Each pole of a 63 A breaker needs a conductor from its upper clamp to the foot of the bimetal, which it also carries. Take x upward from the pole's middle and y forward from the rail's face.

- **Clamp:** your part lies on a supply tongue 8 mm wide, front face at y 20.5. An M5 screw at x 34.5 presses on it. The cage spans x 30 to 39; the end wall is at x 39.5.
- **Bimetal:** 8 mm wide, upper face at x 20.6, from y 2 to y 31. Touch it only up to y 7, because the rest bends upward when hot.
- **Shell:** it can grip your part at x 22 to 28.9, between y 17.8 and 23.5, and again at y -1 to 0.8.
- **Setting:** an M3 screw pushes down at y 5.5 to tilt the bimetal.

It carries 63 A without pause at 40 °C. We need 120,000 a year.

The strip has to carry 63 A and also act as the adjustable base of the bimetal. I stamp and bend it from copper ETP in a progressive die. At 8 × 1.5 mm it runs at 63/12 = 5.3 A/mm². It is about 37 mm long, which makes 0.054 mΩ and a loss of 0.2 W.

The flat end reaches x 39.3, so it fills the whole length of the cage. At x 25.5 the strip bends by 74° and runs back toward the rail. This leg leans 16° and meets the bimetal only at y 7. A straight leg would lie against the bimetal and stop it from bending.

The shell grips the knee, so the clamp screw's forces don't reach the bimetal. The toe runs on to y -1.2, through the second seat. The setting screw then bends the strip between two fixed places and tilts the bimetal with it.

The copper stays bare, because the bimetal is brazed to it.

CAD program (OpenSCAD, mm):

```openscad
/* Upper strip. */

$fn = 96;

BAR_W = 8;  // tongues in all clamps; BAR_D is their rear face
BAR_T = 2.5;
BAR_D = 25.5;
RAIL_H = 7.5;
POLE_BAR = BAR_D - RAIL_H;
STRIP_T = 1.5;
STRIP_END = 39.3;
STRIP_Y = POLE_BAR + BAR_T + STRIP_T / 2;
BIMETAL_X = 19.6;
BIMETAL_T = 1;
BIMETAL_FOOT = 7;
STRIP_X = BIMETAL_X + BIMETAL_T + STRIP_T / 2;
STRIP_LEG = [[25.5, STRIP_Y], [STRIP_X, BIMETAL_FOOT], [STRIP_X, -1.2]];  // knee, ankle and toe of the upper strip, which carries the bimetal

t = STRIP_T;
r = STRIP_T;
width = BAR_W;
run = 10;  // the bent outline runs on past both ends, where it is cut off

// The area inside the strip's centre line, closed beyond its ends.
module inside() {
    knee = STRIP_LEG[0];
    ankle = STRIP_LEG[1];
    toe = STRIP_LEG[2];
    polygon([
        [STRIP_END + run, STRIP_Y],
        knee,
        ankle,
        [toe.x, toe.y - run],
        [STRIP_END + run, toe.y - run]
    ]);
}

// The edge view of a strip t thick, bent along the centre line with inside radius r.
module strip(t, r) {
    toe = STRIP_LEG[2];
    intersection() {
        difference() {
            offset(r = r + t) offset(delta = -r - t / 2) inside();
            offset(r = r) offset(delta = -r - t / 2) inside();
        }
        translate([0, toe.y])
            square([STRIP_END, STRIP_Y - toe.y + t]);
    }
}

linear_extrude(height = width, center = true)
    strip(t, r);
```
